- Holds the folded arm of a spraying drone during transport, and swings out of the way for flight.
- Swivels on a vertical M3 bolt between two posts 34 mm apart.
- The held tube is round, 40 mm, and horizontal. Its axis passes 73 mm from the swivel, level with the middle of the gap.
- A rubber lining, 2.6 mm thick and 12 mm wide, goes between clip and tube. It narrows the mouth to 37.6 mm, 1.2 mm a side less than the tube, and the tube snaps in past it.
- For flight the clip turns back about 143 degrees and lies beside its own arm, where screw heads stand 6.8 mm from the swivel's axis.
- Worked by hand, with no tools; it must stay where it is put.
- Road shaking, sun, spray. Six per drone, 18,000 a year.

The jaw's own throat is 42.8 mm wide, so the tube clears the nylon by 1.4 mm a side, and the lining gives as it goes in. The jaw bends only as far as the squeezed rubber pushes it. It does so each time, so I use unfilled PA6, which bends further than a glass-filled grade before it cracks.

The clip is a plate 10 mm thick, which lets it lie beside the arm's screw heads. A C-shaped jaw sits at 73 mm, bored to 22.5 mm radius to take the lining round the tube. Both faces are pocketed down to a 2.4 mm web with 2 mm ribs. That keeps the walls even for moulding. It leaves the plate about a quarter as stiff against sideways shaking as a solid one, and nearly all of that is in the ribs and the rim.

The swivel end is a barrel 33.9 mm tall over two small raised faces, in a 34 mm gap. Tightening the bolt draws the posts onto those faces, and their friction holds the clip wherever it is turned.

It is moulded lying flat, parted at mid-thickness, and one side pin forms the 3.2 mm bore.

The model, in build123d:

```python
"""Stowage clip. Lies flat: x from the swivel to the jaw, y up."""

import math
from build123d import *

ARMS = 6
ARM_ANGLES = [360 / ARMS * k for k in range(ARMS)]
ARM_Z = 505
PIVOT_R, PIVOT_OFFSET = 378, 28
FOLD = 112
DRAFT = 0.6
LEAD_IN = 0.5
RIB = 2.4
TUBE_D = 40
POST_X = -2
POST_Y = 32
POST_GAP = 17
CLIP_T, CLIP_ROOT_H, CLIP_NECK, CLIP_WEB, CLIP_BORE = 10, 16.45, 32, 2.4, 3.2
CLIP_BOSS_D, CLIP_BOSS_H = 7, 0.5  # the swivel's bolt draws the posts onto these two faces
JAW_R, JAW_OUT_R, JAW_BARB, JAW_TIP, JAW_FLARE = 19.9, 28.2, 1.2, 14, 20.5
PAD_T = 2.6
CLIP_RIB, WAFFLE_X, WAFFLE_Y, JAW_RIBS = 2, (14.5, 23.5, 32.5, 41.5), 5.2, (95, 120, 145)
JAW_BACK = [(JAW_TIP, JAW_OUT_R - 3.2), (3, JAW_OUT_R), (-8, JAW_OUT_R), (-18, JAW_OUT_R - 3)]  # from the jaw's centre


def tan(degrees):
    return math.tan(math.radians(degrees))


def polar(radius, degrees):
    return radius * math.cos(math.radians(degrees)), radius * math.sin(math.radians(degrees))


def inset(points, by):
    """A counter-clockwise polygon with each side moved inward."""
    moved = []
    for a, b, c in zip(points[-1:] + points[:-1], points, points[1:] + points[:1]):
        m, n = (Vector(p[1] - q[1], q[0] - p[0]).normalized() for p, q in ((a, b), (b, c)))
        corner = Vector(b) + (m + n) * (by / (1 + m.dot(n)))
        moved.append((corner.X, corner.Y))
    return moved


def oblong(x0, x1, y0, y1):
    return [(x0, y0), (x1, y0), (x1, y1), (x0, y1)]


def frustum(points, z0, z1, lean=DRAFT, level=None, plane=Plane.XY):
    """A polygon drawn from z0 to z1. It has its size at level (z0 if left out) and narrows toward z1."""
    level, way = z0 if level is None else level, math.copysign(1, z1 - z0)
    foot, head = ([plane.from_local_coords((*p, z)) for p in inset(points, (z - level) * way * tan(lean))] for z in (z0, z1))
    flanks = [[foot[k - 1], foot[k], head[k], head[k - 1]] for k in range(len(points))]
    return Solid(Shell([Face(Wire.make_polygon(corners)) for corners in (foot[::-1], head, *flanks)]))


def peg(d, z0, z1, at=(0, 0), lean=DRAFT, plane=Plane.XY):
    """A boss or core pin from z0, where it is d across, to z1."""
    foot = Plane(plane.from_local_coords((*at, z0)), x_dir=plane.x_dir, z_dir=plane.z_dir * math.copysign(1, z1 - z0))
    if not lean:
        return Solid.make_cylinder(d / 2, abs(z1 - z0), foot)
    return Solid.make_cone(d / 2, d / 2 - abs(z1 - z0) * tan(lean), abs(z1 - z0), foot)


def rib(a, b, z0, z1, root=RIB):
    """A drafted wall from a to b, root thick at z0."""
    a, b = Vector(a), Vector(b)
    side = (b - a).normalized().rotate(Axis.Z, 90) * root / 2
    return frustum([(p.X, p.Y) for p in (a - side, b - side, b + side, a + side)], z0, z1, 0.5)


def folded(angle):
    """Where an outer arm lies, folded on the inner arm that points along angle."""
    return Rot(0, 0, angle) * Pos(PIVOT_R, -PIVOT_OFFSET, ARM_Z) * Rot(0, 0, -FOLD) * Pos(0, PIVOT_OFFSET, 0)


CLIP_REACH = -(folded(ARM_ANGLES[1]).inverse() * Pos(PIVOT_R + POST_X, POST_Y, ARM_Z)).position.Y


def jaw_opening(grow, z, lean):
    """The room for the tube in a jaw, with its throat and its flared mouth, from the middle plane to z."""
    throat, flare = TUBE_D / 2 - JAW_BARB + grow, JAW_FLARE + grow
    barb, tip = CLIP_REACH + math.sqrt((JAW_R + grow) ** 2 - throat ** 2), CLIP_REACH + JAW_TIP + 1
    return peg(2 * (JAW_R + grow), 0, z, (CLIP_REACH, 0), lean) + frustum([(CLIP_REACH, -throat), (barb, -throat), (tip, -flare), (tip, flare), (barb, throat), (CLIP_REACH, throat)], 0, z, lean)


face, centre = CLIP_T / 2, (CLIP_REACH, 0)
upper = [(CLIP_REACH + x, y) for x, y in JAW_BACK] + [(CLIP_NECK, CLIP_ROOT_H), (0, CLIP_ROOT_H)]
outline = upper + [(x, -y) for x, y in upper[::-1]]
with BuildPart() as pockets:
    add(frustum(inset(outline, CLIP_RIB), face, CLIP_WEB / 2, 2) & frustum(oblong(face, CLIP_REACH + JAW_TIP / 2, -TUBE_D, TUBE_D), face, 0, 2))
    add(peg(2 * (JAW_R + PAD_T + CLIP_RIB), face, 0, centre, -2), mode=Mode.SUBTRACT)
    add([rib((x, -TUBE_D), (x, TUBE_D), 0, face, CLIP_RIB) for x in WAFFLE_X] + [rib((0, y), (CLIP_REACH, y), 0, face, CLIP_RIB) for y in (-WAFFLE_Y, WAFFLE_Y)]
        + [rib(centre, Vector(centre) + Vector(polar(TUBE_D, side * angle)), 0, face, CLIP_RIB) for angle in JAW_RIBS for side in (1, -1)], mode=Mode.SUBTRACT)
with BuildPart() as clip:
    add(frustum(outline, 0, face))
    add([jaw_opening(PAD_T, face, -DRAFT), pockets.part], mode=Mode.SUBTRACT)
    mirror(about=Plane.XY)
    add(peg(CLIP_T - 0.1, -CLIP_ROOT_H + 0.1, CLIP_ROOT_H - 0.1, lean=0, plane=Plane.XZ))
    add([peg(CLIP_BOSS_D + 2, side * (CLIP_ROOT_H - LEAD_IN), side * (CLIP_ROOT_H + CLIP_BOSS_H), lean=45, plane=Plane.XZ) for side in (1, -1)])
    add(peg(CLIP_BORE, -POST_GAP, POST_GAP, lean=0, plane=Plane.XZ), mode=Mode.SUBTRACT)

result = clip.part
```
